Design the hand-tightened cap that presses a PTFE sealing cone into a fitting on a vessel lid, round a sliding 12 mm tube.

- Heights are from the fitting's top face. Its male thread, M18 x 1, runs from there 5.5 mm down. A shoulder of 28 mm diameter lies 7.5 mm down.
- The cone's head is 16.9 mm in diameter and must be held at 3 mm above the face when tight.
- The tube carries a flange that can come down to 5 mm above the face.
- Fingers only: about 0.7 N m to tighten, and half a turn back to free the tube.
- Steam at 121 °C, detergent, ethanol.
- 300 a year.

Only 5 mm is free between the fitting's face and the tube's flange, so the roof must be thin. The cap is turned from 316 and passivated.

It is 9.5 mm high with a 1.5 mm roof whose inside lies 3 mm above the face; the top ends at 4.5 mm. Tightening gives about 700 / (0.2 × 18) = 194 N, and the roof's shear is 194 / (π × 17 × 1.5) = 2.4 MPa.

The M18 x 1 thread is cut 6.5 mm deep and engages over 5 mm. Above it a plain 17 mm bore surrounds the cone's head and keeps it from spreading. The 12.2 mm hole passes the tube.

The outside is a knurled cylinder of 22 mm, which leaves 2 mm of wall over the thread and asks 700 / 11 = 64 N of the fingers. The lower edge stays 2.5 mm above the shoulder, so the cap always bears on the cone first.

The part in CadQuery (millimetres):

```python
"""Harvest cap, roof up. z = 0 is its lower edge, 5 mm below the fitting's top face when tight."""

import cadquery as cq

FINE = 1  # pitch of the M18 x 1 thread
HARVEST_BORE = 12.2
HARVEST_THREAD = 18
BIG_CAP_D = 22
BIG_CAP_HEIGHT = 9.5
BIG_CAP_ROOF = 1.5


def cap_room(cap, height, roof, thread, hole):
    return (
        cap
        .faces("<Z").workplane(origin=(0, 0, 0)).hole(hole)
        .faces("<Z").workplane(origin=(0, 0, 0)).hole(thread - FINE, height - roof)
        .faces("<Z").workplane(origin=(0, 0, 0)).hole(thread, height - roof - 1.5 * FINE)
    )


# its knurl is drawn smooth
cap = (
    cq.Workplane("XY")
    .circle(BIG_CAP_D / 2)
    .extrude(BIG_CAP_HEIGHT)
    .edges("%CIRCLE")
    .chamfer(0.4)
)

result = cap_room(cap, BIG_CAP_HEIGHT, BIG_CAP_ROOF, HARVEST_THREAD, HARVEST_BORE)
```
